- Turns the axle of a small drive wheel, and keeps that axle in place endways.
- Levels are measured from the inner bronze bush's thrust face, z = 0. The outer bush faces it at z = 17.5 mm.
- Axle: 3.96 mm steel, with a knurled land of 4.2 mm from z = 3.8 to 15.8 mm. It is available before this gear is made.
- Driving pinion: nylon, 12 teeth, module 0.8, 20°, shifted out 0.3 module, z = 9.0 to 17.0 mm, 16.8 mm from the axle. Ratio 30:12.
- Room: radius 13.3 mm from z = 9.0 to 17.8 mm; radius 5.4 mm below z = 9.0, where another gear passes.
- 82 rpm, 0.75 N m at a jam, 16 N endways either way. Grease.
- 300,000 needed yearly.

Acetal runs well against the nylon pinion and slides on the bronze bushes, so one moulding can be both gear and thrust collar.

I mould it straight over the axle. The 4.2 mm land is thicker than the shaft on either side, so the plastic locks it endways, and the knurl carries the torque. A jam puts 0.75 / 0.0021 = 357 N on the land's surface of about 158 mm², or 2.3 MPa.

The 30 teeth are 7.2 mm wide and shifted in by 0.3 module to suit the pinion; the tip diameter is 25.1 mm. The hub runs from z = 0.2 to 17.3 mm, which leaves 0.2 mm of float at each bush. It is 7.6 mm across at the gear and tapers by 1.5° toward the inner end for release, well inside the 5.4 mm radius. Recesses leave a 1.8 mm web, with three gates sunk 0.5 mm below the wheel-side face.

The part in FreeCAD (millimetres):

```python
"""Output gear. Z runs from the gearbox's cover toward the drive wheel; the inner bush's thrust face, z = 0 in the brief, lies here at Z = 7.2."""

import FreeCAD as App
import Part
from FreeCAD import Vector
from math import acos, atan2, cos, degrees, hypot, pi, radians, sin, tan


def polar(r, angle):
    return Vector(r * cos(radians(angle)), r * sin(radians(angle)), 0)


AXLE = Vector(0, 0, 0)
STAGES = [(0.5, 12, 37, 5.6, 8), (0.6, 12, 40, 8.6, 11.4), (0.7, 13, 31, 12, 16.2), (0.8, 12, 30, 16.8, 24)]
SHIFT, TOOTH_THINNING, PRESSURE_ANGLE, ROOT_RADIUS = 0.3, 0.07, 20, 0.38  # pinions are shifted out, wheels in; the root's radius is in modules
END_PLAY = 0.2
GEAR_WEBS, GEAR_RIM = (1.4, 1.6, 1.6, 1.8), 4.3  # the rim reaches so many modules inside the pitch circle
GATES, GATE_PAD_D, GATE_SUNK = 3, 1.8, 0.5  # pin gates in a ring on the web; their pips stay under the wheel's face, clear of all that runs
WALL = 1.5
SEAM = 18.5
FLOOR = SEAM + WALL
WELL_FLOOR = STAGES[3][4] + 1
WHEEL_GAP = 1.4  # from the back of the gearbox to rim and tyre; the axle's float takes 0.2 of it
TYRE_FROM = FLOOR + WHEEL_GAP
TYRE_WIDTH = 16
WHEEL_FACE = TYRE_FROM + TYRE_WIDTH
INSERT_BORE = 3.8
INSERT_LENGTH = 6.4
INSERT_EDGE = 0.2
INSERT_TO = WHEEL_FACE + INSERT_EDGE
INSERT_FROM = INSERT_TO - INSERT_LENGTH
BUSH_BORE = 4
BUSH_PROUD = 0.3
INNER_BUSH, OUTER_BUSH = 7.2, WELL_FLOOR - BUSH_PROUD  # the faces between which the output gear's hub floats
OUTPUT_HUB_D, OUTPUT_HUB_TOP, OUTPUT_HUB_END = 7.6, INNER_BUSH + END_PLAY, OUTER_BUSH - END_PLAY
WIRE_STOCK_D, JOURNAL_D, AXLE_FROM, AXLE_TO, AXLE_CHAMFER, AXLE_STEP = 4.2, BUSH_BORE - 0.04, 2.6, INSERT_TO, 0.3, 0.3  # the press stops with axle and insert flush
GEAR_LAND = (11, 23)  # keeps the wire's size and is knurled; the output gear is moulded over it
KNURL_D, PILOT_SEAT_D, PILOT_LENGTH = INSERT_BORE + 0.1, INSERT_BORE - 0.01, 2


def turned(profile, centre=AXLE):
    """A round body from its (radius, level) corners."""
    points = [Vector(r, 0, z) for r, z in profile]
    face = Part.Face(Part.makePolygon(points + points[:1]))
    return face.revolve(Vector(0, 0, 0), Vector(0, 0, 1), 360).translated(centre)


def post(centre, d, z0, z1, draft=0.0):
    r1 = d / 2 - abs(z1 - z0) * tan(radians(draft))
    return turned([(0, z0), (d / 2, z0), (r1, z1), (0, z1)], centre)


def tooth_plan(module, teeth, shift):
    """Involute teeth with the rounded roots that the standard rack leaves, one of them centred on +X."""
    alpha, step = radians(PRESSURE_ANGLE), 360 / teeth
    pitch, corner = module * teeth / 2, module * ROOT_RADIUS
    base, tip, root = pitch * cos(alpha), pitch + module * (1 + shift), pitch - module * (1.25 - shift)
    thick = module * (pi / 2 + 2 * shift * tan(alpha)) - TOOTH_THINNING
    half = lambda r: degrees(thick / 2 / pitch + tan(alpha) - alpha - tan(acos(base / r)) + acos(base / r))
    sunk = pitch - root - corner
    land = (pi * module - thick) / 2 - sunk * tan(alpha) - corner / cos(alpha)
    blend = []
    for slope in ((pi / 2 - alpha) * f for f in (0, 0.3, 0.55, 0.75, 0.9, 1)):
        x, y = sunk * tan(slope) + corner * sin(slope), root + corner * (1 - cos(slope))
        blend.append((hypot(x, y), step / 2 - degrees(atan2(x, y) - (sunk * tan(slope) - land) / pitch)))
    start = blend[-1][0]
    flank = [blend[-1], *((r, half(r)) for r in (start + (tip - start) * f for f in (0.05, 0.2, 0.4, 0.7, 1)))]

    def spline(curve, a, side):
        edge = Part.BSplineCurve()
        edge.interpolate([polar(r, a + side * angle) for r, angle in curve])
        return edge.toShape()

    edges = []
    for a in (step * k for k in range(teeth)):
        edges += [spline(blend, a, -1), spline(flank, a, -1)]
        edges.append(Part.Arc(*(polar(tip, a + side * half(tip)) for side in (-1, 0, 1))).toShape())
        edges += [spline(flank, a, 1), spline(blend, a, 1)]
        edges.append(Part.Arc(*(polar(root, a + angle) for angle in (blend[0][1], step / 2, step - blend[0][1]))).toShape())
    return Part.Face(Part.Wire(edges))


def axle_profile():
    """From the cover's end: journal, the gear's land, journal, knurl and pilot, with a cone at each step. Knurls are drawn plain, over their crests."""
    r, land, knurl, tip, c, step = JOURNAL_D / 2, WIRE_STOCK_D / 2, KNURL_D / 2, PILOT_SEAT_D / 2, AXLE_CHAMFER, AXLE_STEP
    (a, b), pilot_from = GEAR_LAND, AXLE_TO - PILOT_LENGTH
    return [(0, AXLE_FROM), (r - c, AXLE_FROM), (r, AXLE_FROM + c), (r, a - step), (land, a), (land, b), (r, b + step), (r, INSERT_FROM - step), (knurl, INSERT_FROM),
            (knurl, pilot_from - step), (tip, pilot_from), (tip, AXLE_TO - c), (tip - c, AXLE_TO), (0, AXLE_TO)]


def web_levels(k):
    top, bottom = STAGES[k][3:]
    return (top + bottom - GEAR_WEBS[k]) / 2, (top + bottom + GEAR_WEBS[k]) / 2


def rim_radius(k):
    module, _, teeth, *_ = STAGES[k]
    return module * (teeth / 2 - GEAR_RIM)


def gate_places(k, hub_d):
    return [polar((hub_d / 2 + rim_radius(k)) / 2, 360 * i / GATES) for i in range(GATES)]


def dished_wheel(k, hub_diameters, gated):
    """That stage's wheel: a recess in each face leaves a web in the middle. It is gated from the cover's side (0) or the wheel's (1)."""
    module, _, teeth, *faces = STAGES[k]
    rim, web = rim_radius(k), web_levels(k)
    plan = tooth_plan(module, teeth, -SHIFT).translated(Vector(0, 0, faces[0]))
    wheel = plan.extrude(Vector(0, 0, faces[1] - faces[0]))
    for d, face, floor in zip(hub_diameters, faces, web):
        wheel = wheel.cut(turned([(d / 2, face), (rim, face), (rim - 0.2, floor), (d / 2 + 0.2, floor)]))
    gates = [post(centre, GATE_PAD_D, sum(web) / 2, faces[gated] + (GATE_SUNK, -GATE_SUNK)[gated], 3)
             for centre in gate_places(k, hub_diameters[gated])]
    return wheel.multiFuse(gates).removeSplitter()


def make_output_gear():
    top, bottom = STAGES[3][3:]
    gear = dished_wheel(3, (OUTPUT_HUB_D, OUTPUT_HUB_D), 1)
    gear = gear.fuse(post(AXLE, OUTPUT_HUB_D, top, OUTPUT_HUB_TOP, 1.5))
    gear = gear.fuse(post(AXLE, OUTPUT_HUB_D, bottom, OUTPUT_HUB_END)).removeSplitter()
    return gear.cut(turned(axle_profile())).removeSplitter()


result = make_output_gear()
Part.show(result)
```
